Prosthetic fingers, printed in plastic, hinge on steel pins; this small part keeps the pin from wearing the plastic at the two joints nearest the palm.
- Pin: 2 mm, hardened or drawn steel. At the middle joint it is pressed into the outer fork. At the knuckle one long pin runs through all four fingers, loose in 2.3 mm holes in the palm, and a screw's head keeps it in.
- The inner segment turns on it. It has two lugs, each 2.4 mm thick with 4.2 mm between them, 9 mm over all. Their eyes are 3.9 mm in outer radius at the smaller joint and will be bored to suit this part.
- The part is pushed through both lugs from one side and must stay fixed in them.
- A return spring's sleeve slides over it between the lugs.
- Radial load while it turns: up to 120 N, swinging slowly through 100°.
- No oiling in service.
- Two joints on each of four fingers, 40 hands a year: 320.

Every 0.1 mm on this diameter comes out of the lug's eye, so the wall should be as thin as can be turned and handled. I make it 2.94 mm outside with a 2.1 mm bore: a wall of 0.42 mm. A 3 mm hole then leaves 2.4 mm of plastic round it in the smaller lug, and 0.03 mm a side for glue.

One tube, 9 mm long, spans both lugs. It keeps their bores in line and carries the spring's sleeve between them. The pressure is low: 120 / (2 × 9) = 6.7 MPa, which brass bears dry against steel at this speed. The 0.1 mm of play lets the pin in without binding.

At the knuckle this part alone doesn't save the plastic. The pin is loose in the palm too, under the same load and at the same radius, and dry steel slides on the palm's plastic about as easily as on brass. So the pin can turn with the fingers and wear the palm's holes. It must be kept from turning: in place of a head, its end is bent over by 5 mm into a groove in the palm, under the same screw. The bush stays as it is.

Free-cutting brass is turned, drilled and countersunk from bar in one chucking, so bore and outside are concentric. One end has a 0.2 mm chamfer outside, to lead it into the lugs; the other is countersunk by 0.2 mm, where the pin enters.

The model, in CadQuery:

```python
"""Joint bush. Brass, for knuckle and middle joint. Its chamfered end leads into the lugs, and the pin enters at the countersunk one."""

import cadquery as cq

PIN_D = 2
PIVOT_PLAY = 0.1
TONGUE_W = 9
BUSHES = (3, 3, 3.8)
BUSH_PLAY = 0.06
BUSH_LEAD = 0.2

result = (
    cq.Workplane("XY")
    .cylinder(TONGUE_W, (BUSHES[0] - BUSH_PLAY) / 2)
    .faces(">Z")
    .edges()
    .chamfer(BUSH_LEAD)
    .faces("<Z")
    .workplane()
    .cskHole(PIN_D + PIVOT_PLAY, PIN_D + PIVOT_PLAY + 2 * BUSH_LEAD, 90)
)
```
